Belt slack on a linear axis is taken up by moving the idler; this is the slide that carries it. Datum: the idler's axis and the groove floor on which the slide lies. "Out" means away from the motor.

The idler turns on a pressed-in 5 mm pin. Its underside runs 5 above the floor, and the belt's middle 11 above. The belt pulls inward with up to 330 N. Travel is 6 in, 2 out.

The floor is 4.5 thick, with slots for M3 lock screws from below, 8 out and 5.5 either side. A 7.2 wide notch runs in from the bed's end, 28.5 or 29.5 out, to a wall 17 out, against which an M3 x 12 jack screw pushes, 2 below the floor.

Neighbours: a buffer bar from 9.5 off centre on one side; on the other a sensor from 4 off centre, 14 to 28 out. A guard needs two M2.5 threads 21.5 out, on centre and 6 toward the bar. We build 900 a year.

The slide has less than 5 mm of height under the idler, so it is a flat plate 4.5 thick, with 0.5 mm of air above. It is milled from both sides in mild steel. Its M3 threads are only 4 to 4.5 mm deep and are worked at every belt adjustment, which steel stands better than aluminium.

Round the pin the plate is 18 wide, 0.5 mm clear of the buffer bar. From 11.5 out it is cut back to 3.5 on the sensor's side, so that at the end of its travel the step still stands 0.5 mm from the sensor. The step's inside corner has a radius of only 1, which clears the sensor's corner there by 0.3 mm; a radius of 2.2, which suits a 4 mm cutter, would run 0.2 mm into it. The corner therefore takes a 2 mm cutter, 4.5 deep.

A lug 7 wide and 4 thick drops into the bed's notch and carries the jack screw. The screw takes the belt's 330 N directly, 2 mm below the lug's root: 660 N mm on 15.6 mm³, with the lug's corners rounded to 1.6, is 42 MPa. The two lock screws clamp, and keep the slide from tipping: the belt pulls 13 mm above the jack screw, and 4290 N mm over the 14 mm from the slide's inner edge to the lock screws is 153 N each, which an M3 screw bears easily.

The pin's hole is reamed through for the press fit. The guard's threads are cut in every piece, so one version serves all axes. Tumbled and blackened.

The part in CadQuery (millimetres):

```python
"""Tensioner. The origin lies on the idler's axis, 5.5 above the groove floor; x points inward, to the motor, and y to the sensor's side."""

import cadquery as cq

LEAD_IN = 0.3
BED_BACK = -10
GROOVE_S = -5.5
PIN_FOOT = 5
SLIDER, SLIDER_W, SLIDER_TOP, SLIDER_STEP, LUG_L, LUG_W = (-27, 6), 18, -1, -11.5, 4, 7  # the tensioner, from the idler's axis
LOCK_T = -8
LOCK_W = 5.5
JACK_S = -7.5
GUARD_SCREW_T = 21.5
GUARD_SCREW_W = (0, 6)
BOTH = (-1, 1)


def slider_plate():
    """Its tail is narrow, and leaves room for a sensor, whose corner the step's small inside radius clears."""
    half = SLIDER_W / 2
    middle = (GROOVE_S + SLIDER_TOP) / 2
    return (
        cq.Workplane("XY", origin=(0, 0, GROOVE_S))
        .polyline([
            (SLIDER[0], -half),
            (SLIDER[1], -half),
            (SLIDER[1], half),
            (SLIDER_STEP, half),
            (SLIDER_STEP, LUG_W / 2),
            (SLIDER[0], LUG_W / 2),
        ])
        .close()
        .extrude(SLIDER_TOP - GROOVE_S)
        .edges("|Z and (<Y or >Y)")
        .fillet(2)
        .edges(cq.selectors.NearestToPointSelector((SLIDER_STEP, LUG_W / 2, middle)))
        .fillet(1)
        .edges(cq.selectors.NearestToPointSelector((SLIDER[0], LUG_W / 2, middle)))
        .fillet(1.6)
    )


def slider_lug():
    return (
        cq.Workplane("XY", origin=(SLIDER[0], 0, BED_BACK))
        .box(LUG_L, LUG_W, GROOVE_S - BED_BACK, centered=(False, True, False))
        .edges("|Z")
        .fillet(1.6)
    )


result = (
    slider_plate()
    .union(slider_lug())
    # the idler's pin, reamed
    .faces(">Z").workplane(origin=(0, 0, SLIDER_TOP))
    .cskHole(PIN_FOOT, PIN_FOOT + 2 * LEAD_IN, 90)
    # the lock screws, M3
    .faces(">Z").workplane(origin=(0, 0, SLIDER_TOP))
    .pushPoints([(LOCK_T, s * LOCK_W) for s in BOTH])
    .hole(3)
    # the guard's screws, M2.5
    .faces(">Z").workplane(origin=(0, 0, SLIDER_TOP))
    .pushPoints([(-GUARD_SCREW_T, -w) for w in GUARD_SCREW_W])
    .hole(2.5)
    # the jack screw, M3
    .faces("<X").workplane(origin=(SLIDER[0], 0, JACK_S))
    .hole(3)
)
```
